Six sprung pawls drive a bicycle wheel through this toothed ring, fixed in the hub's shell. Positions are in mm from its seating face.
- Shell: M40 x 1 thread, right-handed, tightened by pedalling; its floor has a 1 mm corner radius at 40.2 diameter. Room ends at 9.5.
- Pawls: evenly spaced, 7.5 wide, at 0.75–8.25, their noses split by a 1.1 wide slot centred at 4.5. Each nose has a radial driving face up to radius 18.4, a 0.8° land, then a back sloping to radius 17.7 over 6.2°.
- The pawl carrier, 34.4 diameter, turns inside.
- A 30 mm bearing must pass through the fitted ring.
- The carrier is pushed in from the open side with its noses standing at radius 18.6, their leading ends chamfered to 18.1.
- Torque 300 Nm, taken up within 12° of turn.
- Oiled, with some grit.
- 30,000 a year.

Thirty-six teeth give a take-up of 10 degrees, and as a multiple of six they let every pawl engage at once. Each then brings 300 Nm / (6 x 17.95 mm) = 2,790 N on about 0.9 x 6.1 mm, or 510 MPa. That calls for a hard face, so the ring is 16MnCr5, case hardened over a tough core.

The teeth stand between 35 and 36.8 mm diameter. They clear the carrier by 0.3 mm and let the bearing through. Driving faces are radial, with short lands at tip and root. The gaps between them run right through the ring, so they can be broached before hardening; the seating face is ground afterwards.

The outer front corner has a 0.9 mm chamfer that clears the shell's radius. At the open end a 45 degree cone starts at 37.6 mm diameter. It catches the noses' chamfered ends and folds the pawls as the carrier goes in.

The model, in FreeCAD:

```python
"""Drive ring."""

import FreeCAD as App
import Part
from FreeCAD import Vector
from math import cos, radians, sin

RELIEF_OVER = 0.1
RING_D = 40
RING_W = 9
RING_PILOT_D = 34.8
THREAD_LEAD = 0.7
FLOOR_BLEND = 1
TEETH, TOOTH_TIP_D, TOOTH_ROOT_D, TOOTH_LAND = 36, 35, 36.8, 0.8  # land in degrees; the pawls engage every 10 degrees
RING_MOUTH_D = 37.6  # a 45 degree cone, which folds the pawls as the freehub is pushed on
NOSE_ANGLE = 58


def polar(radius, angle):
    return Vector(radius * cos(radians(angle)), radius * sin(radians(angle)), 0)


def half_section(outside, bore):
    """The face between two outlines that both run toward the drive side."""
    points = [Vector(r, 0, z) for r, z in outside + bore[::-1]]
    return Part.Face(Part.makePolygon(points + points[:1]))


def tooth_gap(angle):
    """The corners of one gap, anticlockwise: up the radial driving face, along the root, down the slope."""
    return [polar(TOOTH_TIP_D / 2, angle), polar(TOOTH_ROOT_D / 2, angle),
            polar(TOOTH_ROOT_D / 2, angle + TOOTH_LAND), polar(TOOTH_TIP_D / 2, angle + 360 / TEETH - TOOTH_LAND)]


RING_TEETH = [corner for k in range(TEETH) for corner in tooth_gap(NOSE_ANGLE + k * 360 / TEETH)]
RING_CHAMFER = FLOOR_BLEND - RELIEF_OVER
RING_OUTSIDE = [(RING_D / 2 - RING_CHAMFER, 0), (RING_D / 2, RING_CHAMFER),
                (RING_D / 2, RING_W - THREAD_LEAD), (RING_D / 2 - THREAD_LEAD, RING_W)]
RING_BORE = [(RING_PILOT_D / 2, 0), (RING_PILOT_D / 2, RING_W - (RING_MOUTH_D - RING_PILOT_D) / 2), (RING_MOUTH_D / 2, RING_W)]

blank = half_section(RING_OUTSIDE, RING_BORE).revolve(Vector(0, 0, 0), Vector(0, 0, 1), 360)
teeth = Part.Face(Part.makePolygon(RING_TEETH + RING_TEETH[:1])).extrude(Vector(0, 0, RING_W))
ring = blank.cut(teeth)

result = ring
Part.show(result)
```
